- Job: outer wall of a jack's oil tank, and the post that steadies the ram's upper bearing.
- Datum: the shell's foot, on the ram's axis.
- A cylinder of 39 mm outside diameter runs up the middle.
- Below, a collar on the base rises 2 mm inside the foot. Above, a shoulder ring starts at 145 mm. Both are turned to suit the shell.
- A guide rail stands 28.5 mm from the axis.
- Oil: the ram draws 92.5 cm³; at least 10 cm³ must remain. Leave at least 20 mm of air on top.
- Filling is through a rubber plug made for an 8 mm hole, on the pump's side.
- Bending: up to about 1.6 kN·m, estimated; the cylinder carries the rest. No oil pressure.
- 3,000 a year, painted surroundings, oily floors.

The rail allows 57 mm outside diameter, and the oil decides the wall. With 2.5 mm the room round the cylinder is 929 mm². The filler hole's centre is at 123 mm, so oil stands from 2 to 119 mm: 108.7 cm³, which leaves 16 cm³ after a full lift. A 3.5 mm wall would hold only 90 cm³, less than the ram draws.

The same wall must take the bending. Its full section sees 1.6 kN·m / 5,588 mm³ = 286 MPa, below the 355 MPa yield of S355.

That makes it a plain piece of stock tube, sawn to 145 mm, with one drilled hole. Square ends suit butt welds to the base's collar and to the shoulder, and S355 welds without preheat at this thickness.

CAD program (CadQuery, mm):

```python
"""Shell."""

import cadquery as cq

BASE_T = 19
BLEND = 4
SHELL_D, SHELL_T, SHELL_Z = 57, 2.5, BASE_T + BLEND  # the wall leaves oil over the suction hole at full stroke
SHOULDER_Z = 168
SHELL_L = SHOULDER_Z - SHELL_Z
FILLER_Z = 146
FILLER_D = 8

filler = (
    cq.Workplane("YZ", origin=(SHELL_D / 2, 0, FILLER_Z - SHELL_Z))
    .circle(FILLER_D / 2)
    .extrude(2 * SHELL_T, both=True)
)

shell = (
    cq.Workplane("XY")
    .circle(SHELL_D / 2)
    .circle(SHELL_D / 2 - SHELL_T)
    .extrude(SHELL_L)
    .cut(filler)
)

result = shell
```
